- Surrounds a pole's heater strap on three sides and pulls in a hinged armature at 800 A ±20%, 50 Hz, against a return spring of about 21 N·mm.
- Datum: the armature's hinge axis, a 2 mm m6 dowel held tight in this part. "Ahead" is toward the armature.
- Heater: 10 mm wide, its back face 7.4 mm behind the axis. Two 2 mm rivets pass through it, 0.5 and 5.7 mm below the axis, with 0.3 mm washers between heater and yoke so that the yoke doesn't shunt the current.
- Load terminal: its face is 10.5 mm behind the axis.
- Armature: flat face 3.2 mm ahead of the axis when at rest, reaching 13.5 mm up. It turns in by 10° and must then lie flat. Its ears run outside the yoke, 16.6 mm apart.
- A sleeve and a coil spring, 11.7 mm long together, sit on the dowel inside the yoke.
- Needed: 300,000 a year.

A U of soft steel round the conductor is enough, since the pole current itself is the single turn. DC01 carries flux well and suits a progressive die; zinc plating protects it.

The 2 mm legs stand 12 mm apart inside, which takes the sleeve and spring and leaves 1 mm each side of the heater. Outside they measure 16 mm, so each armature ear has 0.3 mm of play.

The pole faces are about 8.6 mm long and slope back 10°, the angle through which the armature turns. It therefore closes flat on both legs instead of on an edge. At rest the gap grows from about 0.7 mm at the bottom to 2.2 mm at the top.

Behind, the 2 mm web and its washers leave 0.8 mm to the load terminal. An 8 mm wide tongue carries the web down to 9.8 mm below the axis, because the lower rivet lies below the legs.

The dowel holes are drawn at 1.98 mm to stand for the press fit. They are reamed to 2 mm H7 in line after bending, since bending would spoil their alignment, and plated afterwards. About 0.006 mm of zinc on the wall takes 0.012 mm off the bore, and the m6 dowel is 0.002 to 0.008 mm oversize, so the fit is 0.004 to 0.02 mm tight.

The part in CadQuery (millimetres):

```python
"""Magnet yoke."""

from math import cos, radians, sin
import cadquery as cq

PITCH = 30
FLOOR = 7.5
HEATER_X = -46.7
RIVETS = (6.3, 11.5)  # above the inner floor of the breaker's case, which lies FLOOR above the case's back
HINGE, PULL_IN, ARMATURE_X = (-39.3, 19.5), 10, 3.2
MAGNET_HALF, MAGNET_T, MAGNET_R, SHIM_T = 6, 2, 1, 0.3  # washers keep the yoke from shunting the heater
MAGNET_BACK = HEATER_X - SHIM_T - MAGNET_T - HINGE[0]
TIGHT = 0.02


def turn(p, angle):
    x, z, a = p[0], p[1], radians(angle)
    return x * cos(a) + z * sin(a), -x * sin(a) + z * cos(a)


MAGNET_LEG = [(2.7, -3, 2.4), (*turn((ARMATURE_X, 3.6), -PULL_IN), 0), (turn((ARMATURE_X, 12.6), -PULL_IN)[0], 13, 0.5)]
MAGNET_TONGUE = [(4, -3, 0.8), (4, -9.8, 1), (-4, -9.8, 1), (-4, -3, 0.8)]
MAGNET_HOLES = [(0, FLOOR + z - HINGE[1], 2.1) for z in RIVETS]


def channel(half, t, r, back, tip, height):
    """A U: the outside of its web at back, its legs reaching to tip."""
    outside = (
        cq.Workplane("XY")
        .box(tip - back, 2 * (half + t), height, centered=(False, True, True))
        .translate((back, 0, 0))
        .edges("|Z and <X")
        .fillet(r + t)
    )
    inside = (
        cq.Workplane("XY")
        .box(tip - back - t, 2 * half, height, centered=(False, True, True))
        .translate((back + t, 0, 0))
        .edges("|Z and <X")
        .fillet(r)
    )
    return outside.cut(inside)


back = MAGNET_BACK
bottom, top = MAGNET_LEG[0][1], MAGNET_LEG[-1][1]

# side view (x, z) of the legs, with the hinge hole
side = (
    cq.Workplane("XZ")
    .polyline([(back - 1, bottom), *[c[:2] for c in MAGNET_LEG], (back - 1, top)])
    .close()
    .extrude(PITCH / 2, both=True)
)
for x, z, r in MAGNET_LEG:
    if r:
        side = side.edges("|Y").edges(cq.selectors.NearestToPointSelector((x, 0, z))).fillet(r)
side = side.cut(cq.Workplane("XZ").circle((2 - TIGHT) / 2).extrude(PITCH, both=True))

tongue = (
    cq.Workplane("YZ", origin=(back, 0, 0))
    .polyline([(5, 0), (5, bottom), *[c[:2] for c in MAGNET_TONGUE], (-5, bottom), (-5, 0)])
    .close()
    .extrude(MAGNET_T)
)
for y, z, r in MAGNET_TONGUE:
    tongue = (
        tongue.edges("|X")
        .edges(cq.selectors.NearestToPointSelector((back + MAGNET_T / 2, y, z)))
        .fillet(r)
    )

yoke = channel(MAGNET_HALF, MAGNET_T, MAGNET_R, back, 5, 30).intersect(side).union(tongue)
for y, z, d in MAGNET_HOLES:
    yoke = yoke.cut(cq.Workplane("YZ", origin=(back, y, z)).circle(d / 2).extrude(MAGNET_T))

result = yoke
```
